- Protects four insulated wires, each 1.7 mm thick, where they pass through a cast aluminium wall inside a motor.
- The window is 8 x 13 mm with 2 mm corners, in a wall 2.7 mm thick. It widens by 4° a side toward the far face.
- It is fitted by hand from the narrow face before the wires are drawn through, and must stay put while they are pulled.
- No sealing is needed. Oil mist and motor heat are present.

Wires dragged over a cast edge get cut, so the whole window is lined with soft rubber. NBR stands oil and is pressed in a simple mould.

The wall's own taper keeps the grommet in place while its adhesive sets. The neck flares by the same 4° and is 0.1 mm oversize all round; it squeezes through the narrow mouth and springs out behind it. A flange 10 x 15 mm and 1 mm thick stops it on the near face, so it can't easily be pulled through to the far side.

Pulled toward the near face, the grommet would not surely stay put by its shape alone. Only the flare, 2.7 x tan 4° = 0.19 mm a side, and the 0.1 mm of squeeze would hold it there. To slip out, the neck's end must shrink by 2π x 0.29 = 1.8 mm in a girth of 40 mm, or 4.5%. In soft rubber of about 3 MPa, 1 mm thick and 2.7 mm deep, that takes a hoop force of 0.36 N, which presses on the window with 2π x 0.36 = 2.3 N. With friction near 1, a pull of 2 to 3 N draws it out. So the flange is bonded to the wall with instant adhesive all round, before the wires are drawn through. Its rim gives about 40 mm², which holds 20 N at only 0.5 MPa. Motor heat may soften the adhesive later, but by then nothing pulls on the wires, and the flare is enough.

With 1 mm of rubber all round, the opening is 6 x 11 mm at its narrowest, enough for the four wires side by side at 6.8 mm. The flare is slight enough for the rubber to strip from the mould.

CAD program (FreeCAD, mm):

```python
"""Web grommet. Lines the wires' window; z = 0 is the wall's near face, to which its flange is bonded before the wires are drawn through, and the neck runs toward +z."""

import math

import FreeCAD as App
import Part
from FreeCAD import Vector

WALL = 2.7
CORE_WINDOW = (8, 13)
WINDOW_R, WINDOW_DRAFT, GROMMET_T, GROMMET_SQUEEZE = 2, 4, 1, 0.1  # the window widens toward the wall's far face, and the grommet springs out into it


def core_window(grow, z):
    x, y = CORE_WINDOW[0] / 2 - WINDOW_R, CORE_WINDOW[1] / 2 - WINDOW_R  # the corners' centres
    r = WINDOW_R + grow
    up = Vector(0, 0, 1)
    return Part.Wire([
        Part.makeLine(Vector(x + r, -y, z), Vector(x + r, y, z)),
        Part.makeCircle(r, Vector(x, y, z), up, 0, 90),
        Part.makeLine(Vector(x, y + r, z), Vector(-x, y + r, z)),
        Part.makeCircle(r, Vector(-x, y, z), up, 90, 180),
        Part.makeLine(Vector(-x - r, y, z), Vector(-x - r, -y, z)),
        Part.makeCircle(r, Vector(-x, -y, z), up, 180, 270),
        Part.makeLine(Vector(-x, -y - r, z), Vector(x, -y - r, z)),
        Part.makeCircle(r, Vector(x, -y, z), up, 270, 360),
    ])


def drafted(grow, z, height):
    widening = height * math.tan(math.radians(WINDOW_DRAFT))
    return Part.makeLoft([core_window(grow, z), core_window(grow + widening, z + height)], True, True)


flange = Part.Face(core_window(GROMMET_T, -GROMMET_T)).extrude(Vector(0, 0, GROMMET_T))
neck = drafted(GROMMET_SQUEEZE, 0, WALL)
opening = drafted(-GROMMET_T, -GROMMET_T, GROMMET_T + WALL)
grommet = flange.fuse(neck).cut(opening)

result = grommet
Part.show(result)
```
